Behind the ceramic discs of a shower's on/off cartridge, one ring has to seal and also press the discs together. Distances are from the valve's flat seat, toward the discs.

1. The seat has a 12 mm water hole.
2. The rear disc's flat back is at 3.1 mm. Its ports reach out to 12 mm diameter.
3. The cartridge's mouth is a plain 16.6 mm bore from 0.4 to 3.6 mm, open toward the seat.
4. Before the cartridge is screwed in, nothing else keeps the discs from falling out.
5. It sees 10 bar and water up to 75 °C, and must stay springy for years, as the discs have no other spring.

We need 20,000 a year.

Sealing and pressing both come from squeezing one thick ring. It is 4 mm tall in a 3.1 mm gap, a squeeze of 0.9 mm or 22%. That loads the seat and the disc's back, and so holds the lapped faces together.

I mould it in silicone, which keeps its spring in hot water. The section is the same from both faces, so it can't be fitted the wrong way round.

The outside is 17 mm, 0.4 mm over the bore, so it stays in the mouth by friction and keeps the discs in during assembly. Chamfers of 0.4 mm on the outer edges help it in.

The bore is 12.4 mm, clear of the 12 mm water hole and ports while the ring is free. Squeezed, the rubber bulges mostly inward, since the mouth holds it outside. How much of the ports that covers has to be seen in a flow test.

CAD program (FreeCAD, mm):

```python
"""Base seal, as moulded. Z = 0 is the middle of its height, not the valve's seat."""

import FreeCAD as App
import Part
from FreeCAD import Vector

BASE_SEAL_D = 17
BASE_SEAL_BORE = 12.4
BASE_SEAL_T = 4

base = Vector(0, 0, -BASE_SEAL_T / 2)

body = Part.makeCylinder(BASE_SEAL_D / 2, BASE_SEAL_T, base)
rims = [e for e in body.Edges if isinstance(e.Curve, Part.Circle)]
body = body.makeChamfer(0.4, rims)

bore = Part.makeCylinder(BASE_SEAL_BORE / 2, BASE_SEAL_T, base)
seal = body.cut(bore)

result = seal
Part.show(result)
```
